- Job: ends the elbow's travel on a robot arm if the control fails. One sits at each end of the range; 600 a year.
- Sits on a flat milled face of an iron block, 36 mm thick, with a 10 mm reamed hole right through. Both buffers share that hole, one from each side.
- From the hole's axis the face extends 16.5 mm to each side, and 12.5 mm up and down.
- A second flat face meets it squarely, 162 mm from the elbow axis. It can be milled to stand 20 to 35 mm from the first at contact. It reaches only 9 mm down from the hole's axis, toward the arm, and at least 14 mm the other ways.
- Must bear the drive's peak of 3,900 N m unharmed.
- Must absorb about 0.7 kJ once, within 12 mm of further travel, and then be replaceable.

The stop must stay whole under the drive's peak, yet give way in a crash. Soft aluminium, squeezed along its axis, does both without springing the arm back.

The peak is 3,900 / 0.162 = 24 kN. A 24 mm plug seats on a ring of 337 mm² round the hole, which makes 71 MPa, below the roughly 100 MPa at which 1050-H14 yields.

In a crash I expect it to flow at about 125 MPa. The second face ends 9 mm below the axis, so it meets 420 of the plug's 452 mm². That is about 52 kN at first, and about 82 kN once it has shortened by 11 mm and swelled. The mean over 11 mm gives some 0.7 kJ, with 1 mm of the travel to spare. A length of 26 mm leaves 15 mm of metal after that. A crash trial has to confirm it.

A spigot 12 mm long, 0.04 over the hole's size, is pressed in and only keeps the plug in place. Two of them leave 12 mm free in the shared hole. A spent plug can't be driven out, since the other one shuts the hole behind it. An 8 mm hole drilled 27 mm deep down its middle leaves the spigot a wall of 1 mm, and grips then twist it out. It is turned from drawn bar.

The model, in CadQuery:

```python
"""Elbow buffer."""

import cadquery as cq

PRESS = 0.04
LEAD_IN = 0.5  # chamfer of seats, pilots and turned edges

ELBOW_BUFFER = dict(d=24, long=26)
BUFFER_SPIGOT = dict(d=10, long=12)  # pressed in; it only keeps the buffer in its place

spigot = (
    cq.Workplane("XY")
    .circle((BUFFER_SPIGOT["d"] + PRESS) / 2)
    .extrude(-BUFFER_SPIGOT["long"])
    .faces("<Z")
    .edges()
    .chamfer(LEAD_IN)
)

piece = (
    cq.Workplane("XY")
    .circle(ELBOW_BUFFER["d"] / 2)
    .extrude(ELBOW_BUFFER["long"])
    .edges("%CIRCLE")
    .chamfer(LEAD_IN)
    .union(spigot)
)

result = piece
```
